Needed: the first countershaft of a three-stage spur gearbox, which drives the base axis of a robot and, in a second copy, its shoulder. That makes 2,000 a year.

Measure along the shaft from the inner face of the first bearing.
- Bearings 12 × 28 × 8 mm lie at −8 to 0 and 64 to 72.
- The shaft is driven through an 84-tooth wheel of module 1, 10 mm wide from 49 to 59, with 15 mm bore and 5 mm keyway, whose hub lies from 49 to 62.
- It drives an 86-tooth wheel of module 1.25, 16 mm wide from 31 to 47, whose axis is 65 mm away.

Peak torque is 24 N m, at up to 790 rpm, in oil and reversing constantly. Play in the mesh shows at the robot's hand, so the teeth must run true to the bearings. Our shop cannot grind gear teeth.

The centre distance fixes the pinion: 2 × 65 / 1.25 − 86 = 18 teeth. Its root is 19.4 mm across. A separate pinion on a 15 mm shaft would keep only 2.2 mm under the teeth, so I cut it from the shaft itself.

The blank is turned from 42CrMo4. Quenching after hobbing would distort teeth we cannot grind, so they are finish hobbed in steel already at 32 HRC, then plasma nitrided. The seats are ground last, true to the teeth.

The teeth run from 30 to 49, a little past the wheel on both sides, and their end face is the stop for the driving wheel. That wheel is pressed onto a 15.03 mm seat, with a 5 × 10 mm key as a second hold. The 24 N m runs only from this seat to the teeth, and gives 41 MPa of shear at the keyway. Bending is the greater load: the tooth forces, 2,270 N at the pinion and 610 N at the driving wheel, can push nearly the same way. With the bearings' middles 72 mm apart, that makes 30 N m at the keyway, or 114 MPa, and 35 N m where the plain 15 mm section meets the teeth, or 106 MPa. Shear and bending at the keyway come to 134 MPa together. Even times 2.5 for the notch, that is 335 MPa, below the roughly 450 MPa that this steel bears in endless reversal. The ends step down to 12 mm for the bearings, 80 mm overall.

CAD program (CadQuery, mm):

```python
"""Fast shaft."""

import math
import cadquery as cq


def polar(radius, angle):
    return radius * math.cos(math.radians(angle)), radius * math.sin(math.radians(angle))


LEAD_IN = 0.5
PRESS_SEAT = {8: 8.02, 10: 10.02, 12: 12.025, 15: 15.03, 25: 25.04, 35: 35.05}  # a hub's bore: the ground seat that it is pressed onto
JOURNAL = {8: 8.005, 12: 12.007, 15: 15.007, 20: 20.01, 40: 39.99, 45: 44.99, 60: 59.99, 80: 80.02}  # a bore: its ground seat, k6 (80 m6; 40 to 60 h6)
FAST_PINION = (1.25, 18, 30, 49)  # module, teeth, z0, z1
FAST_BEARING = (12, 28, 8)  # bore, outside, width
FAST_KEY = (15, 5, 5, 10, 56)  # shaft, width, height, length, middle
COUNTER_SPAN = 64

PRESSURE_ANGLE = math.radians(20)
BACKLASH = {2: 0.03, 1.25: 0.06, 1: 0.04, 0.8: 0.05, 0.5: 0.03}


def flank(module, teeth, backlash):
    """Radius and half angle of an involute tooth, from root to tip."""
    involute = lambda a: math.tan(a) - a
    pitch = module * teeth / 2
    base, root, tip = pitch * math.cos(PRESSURE_ANGLE), pitch - 1.25 * module, pitch + module
    thick = (math.pi / 2 - backlash / (2 * module)) / teeth + involute(PRESSURE_ANGLE)
    radii = [root, base, base + 0.42 * (tip - base), tip]
    return [(r, math.degrees(thick - involute(math.acos(min(base / r, 1))))) for r in radii]


def make_gear(gear):
    """A spur gear, with a tooth on +x."""
    module, teeth, z0, z1 = gear
    side, step = flank(module, teeth, BACKLASH[module]), 360 / teeth
    outline = cq.Workplane("XY", origin=(0, 0, z0))
    for k in range(teeth):
        rising = [polar(r, k * step - a) for r, a in side]
        falling = [polar(r, k * step + a) for r, a in side[::-1]]
        outline = outline.lineTo(*rising[0]) if k else outline.moveTo(*rising[0])
        outline = (
            outline.lineTo(*rising[1])
            .threePointArc(rising[2], rising[3])
            .lineTo(*falling[0])
            .threePointArc(falling[1], falling[2])
            .lineTo(*falling[3])
        )
    return outline.close().extrude(z1 - z0)


def key_floor(shaft, height):
    """DIN 6885: from the axis to the floor of the shaft's keyway."""
    return shaft / 2 - {2: 1.2, 3: 1.8, 5: 3, 7: 4}[height]


def make_key(key):
    shaft, width, height, length, middle = key
    seat = cq.Plane(origin=(key_floor(shaft, height), 0, middle), xDir=(0, 0, 1), normal=(1, 0, 0))
    return cq.Workplane(seat).slot2D(length, width).extrude(height)


def countershaft(bearing, pinion, key):
    bore, _, width = bearing
    _, _, z0, z1 = pinion
    start, end = -width, COUNTER_SPAN + width
    body, seat, journal = key[0] / 2, PRESS_SEAT[key[0]] / 2, JOURNAL[bore] / 2
    step = (z0 + z1) / 2  # inside the pinion
    shaft = (
        cq.Workplane("XZ")
        .polyline([
            (0, start),
            (journal - LEAD_IN, start),
            (journal, start + LEAD_IN),
            (journal, 0),
            (body, 0),
            (body, step),
            (seat, step),
            (seat, COUNTER_SPAN - LEAD_IN),
            (seat - LEAD_IN, COUNTER_SPAN),
            (journal, COUNTER_SPAN),
            (journal, end - LEAD_IN),
            (journal - LEAD_IN, end),
            (0, end),
        ])
        .close()
        .revolve(360, (0, 0), (0, 1))
    )
    return shaft.union(make_gear(pinion)).cut(make_key(key))


result = countershaft(FAST_BEARING, FAST_PINION, FAST_KEY)
```
